We need a holder for the satellite receiver at the tail of a small quadcopter, tilted 32° so that it faces up and aft.

Datum: on the frame's top face, midway between the two rear posts, x aft, z up.

- Posts: aluminium, 5.0 mm across, at y = ±11. The holder slides down them from above and may use them up to z = 11.
- Receiver: 18 x 18 x 4.4 mm, 5 g, wires leaving at its forward, upper end. Its antenna face must stand 1 mm above the rim.
- Two straps across the receiver, each held by two 2 mm self-tapping screws that reach 4.4 mm below the rim. Screws at 24.6 mm across.
- Behind the posts the frame is open as far as x = 25, so the holder may dip into it, down to z = -7.
- Two battery wires, 2.4 mm thick, run aft along the frame between the posts and then under the holder.

In a hard landing the receiver presses with 10 N. Build rate: 50 a year.

A sloping box joined to two upright rings suits sintered PA12, which needs no mould and no supports.

The pocket is 18.4 mm wide and 3.4 mm deep, so the 4.4 mm receiver stands 1 mm proud. Its floor is 1 mm and its walls 1.3 mm. The upper end is open for the wires, and the tail end is closed, so the receiver can't slide out downhill.

Four 4.4 mm bosses take the strap screws in 1.6 mm pilot holes, right through the tray's 4.4 mm depth.

Webs 2.4 mm thick run to the rings outside the battery wires' path. The rings are slit and reamed to 4.9 mm, so they spring onto the 5 mm posts. They rest on the frame, which takes the landing's push. The receiver sits 13 mm behind the posts: 10 N x 13 mm over a ring height of 8.6 mm gives 15 N, shared by two rings. Upward, only their grip holds, about 10 N.

The part in CadQuery (millimetres):

```python
"""Satellite tray. The origin lies midway between the rear standoffs, on the frame."""

import cadquery as cq

FRAME_T = 5
REAR_X = 28
REAR_Y = 11
RING_D = 7.2
RING_BORE, RING_LEAD_IN = 4.9, 0.3  # reamed
RING_SLIT = 0.6  # on the inboard side: a ring springs open by 0.4% of strain and holds 0.6 N for each mm of its height
TRAY_X, TRAY_Z, TRAY_SLOPE = 49.8, 2.6, 32
TRAY_L, TRAY_WALL, TRAY_H, TRAY_FLOOR, TRAY_RING_H = 20, 1.3, 4.4, 1, 8.6
GPS_W = 18
GPS_PLAY = 0.4
TRAY_SCREWS, TRAY_SCREW_Y, TRAY_BOSS_D, TRAY_PILOT_D = (-5.8, -14), 12.3, 4.4, 1.6
TRAY = cq.Location((TRAY_X - REAR_X, 0, TRAY_Z - FRAME_T), (0, TRAY_SLOPE, 0))


def ring_bore(length, slit_angle):
    """The bore of a ring on a standoff, with a lead-in at each end and the slit."""
    half = [(0, 0), (RING_BORE / 2 + RING_LEAD_IN, 0), (RING_BORE / 2, RING_LEAD_IN)]
    section = half + [(r, length - h) for r, h in reversed(half)]
    slit = cq.Workplane("XY").box(RING_D / 2 + 0.1, RING_SLIT, length, centered=(False, True, False))
    return (
        cq.Workplane("XZ")
        .polyline(section)
        .close()
        .revolve(360, (0, 0, 0), (0, 1, 0))
        .union(slit.rotate((0, 0, 0), (0, 0, 1), slit_angle))
    )


room = GPS_W + GPS_PLAY
half = room / 2 + TRAY_WALL
tray_plane = cq.Plane(TRAY)
tray = (
    cq.Workplane(tray_plane)
    .moveTo(-TRAY_L / 2, 0)
    .rect(TRAY_L, 2 * half)
    .extrude(-TRAY_H)
)
bosses = (
    cq.Workplane(tray_plane)
    .pushPoints([(x, 0) for x in TRAY_SCREWS])
    .slot2D(2 * TRAY_SCREW_Y + TRAY_BOSS_D, TRAY_BOSS_D, 90)
    .extrude(-TRAY_H)
)
tray = tray.union(bosses)

head = [
    (TRAY * cq.Location((x, 0, z))).toTuple()[0]
    for x, z in ((-TRAY_L + 2, -TRAY_H), (-TRAY_L + 2, 0), (-TRAY_L, 0))
]
for side in (-1, 1):  # webs from the tray's sides to the rings
    web = (
        cq.Workplane("XZ")
        .workplane(offset=side * room / 2)
        .polyline([(0, 0.6), (head[0][0] - 1, 0.6), *[(p[0], p[2]) for p in head], (0, head[2][2])])
        .close()
        .extrude(side * 2.4)
    )
    tray = tray.union(web)

for side in (-1, 1):
    ring = cq.Workplane("XY").circle(RING_D / 2).extrude(TRAY_RING_H)
    tray = tray.union(ring.translate((0, side * REAR_Y, 0)))
    tray = tray.cut(ring_bore(TRAY_RING_H, -side * 125).translate((0, side * REAR_Y, 0)))

pocket = (
    cq.Workplane(tray_plane)
    .workplane(offset=1)
    .moveTo(-TRAY_WALL - TRAY_L / 2, 0)
    .rect(TRAY_L, room)
    .extrude(TRAY_FLOOR - TRAY_H - 1)
)
pilots = (
    cq.Workplane(tray_plane)
    .pushPoints([(x, s * TRAY_SCREW_Y) for x in TRAY_SCREWS for s in (-1, 1)])
    .circle(TRAY_PILOT_D / 2)
    .extrude(-TRAY_H)
)

result = tray.cut(pocket).cut(pilots)
```
